Design the fixed half of a split clamp that holds four cables inside a robot's forearm while the joint behind twists them by 175° each way.

- The cables lie in a split rubber plug, 24 mm across and 20 mm long. Its centre is 26 mm inside the inner face of a 4 mm hatch cover.
- The clamp hangs from that cover, which has two 4.5 mm holes, 34 mm apart, across the cables.
- The other half has M4 threads at the same pitch. Screws from outside the cover pull it up, and 1 mm must stay open between the halves.
- From side to side, the plug should be gripped 2 mm under its free size.
- Everything goes in through a hatch 48 mm wide across the cables.
- Loaded and tightened in the open, then lowered in. 300 a year.

This half is a block between cover and plug, so its height follows: 26 mm less half the gap, 25.5 mm. A half-round notch of 11 mm radius grips the 24 mm plug at 22 mm from side to side and, with the open gap, at 23 mm along the screws.

I cut the profile by laser from 12 mm S235. The outline with its notch needs no milling, and 12 mm is thick enough for a 4.5 mm hole drilled edgewise, with 3.75 mm left on each side. The two holes run the full height, 34 mm apart, so the same screws hang the clamp from the cover and close it. Between hole and notch 3.75 mm remains.

The block is 44 mm wide, which passes the hatch with 2 mm on each side. Its corners are rounded, it is tumbled so that no edge cuts the rubber, and it is zinc plated.

CAD program (FreeCAD, mm):

```python
"""Forearm clamp, the fixed half: x = 0 is its face at the split, x = 25.5 lies on the hatch cover, and z runs along the cables."""

import FreeCAD as App
import Part
from FreeCAD import Vector

UP = Vector(0, 0, 1)
REAR = Vector(1, 0, 0)
M4_CLEAR = 4.5
HATCH_5_Y = 70
CLAMP_5, CLAMP_5_AT, CLAMP_5_PITCH, CLAMP_5_WIDE, CLAMP_5_THICK, CLAMP_5_GAP = 24, (-655, 44, 0), 34, 44, 12, 1


def clamp_half(high):
    """Saddle or cap of the forearm's clamp, from the split. The notches are 2 mm under the insert, and two screws from outside draw the cap onto it."""
    r, half = CLAMP_5 / 2 - 1, CLAMP_5_WIDE / 2
    rim = Part.makePolygon([
        Vector(0, -r, 0), Vector(0, -half, 0), Vector(high, -half, 0),
        Vector(high, half, 0), Vector(0, half, 0), Vector(0, r, 0),
    ])
    notch = Part.Arc(Vector(0, r, 0), Vector(r, 0, 0), Vector(0, -r, 0)).toShape()
    body = Part.Face(Part.Wire(rim.Edges + [notch])).extrude(UP * CLAMP_5_THICK)

    for x, radius in ((high, 3), (0, 1)):
        edges = [e for e in body.Edges
                 if abs(e.BoundBox.ZLength - CLAMP_5_THICK) < 1e-3
                 and abs(e.CenterOfMass.x - x) < 1e-3
                 and abs(abs(e.CenterOfMass.y) - half) < 1e-3]
        body = body.makeFillet(radius, edges)

    screws = [Part.makeCylinder(M4_CLEAR / 2, high + 2, Vector(-1, s * CLAMP_5_PITCH / 2, CLAMP_5_THICK / 2), REAR)
              for s in (1, -1)]
    return body.cut(screws)


result = clamp_half(HATCH_5_Y - CLAMP_5_AT[1] - CLAMP_5_GAP / 2)
Part.show(result)
```
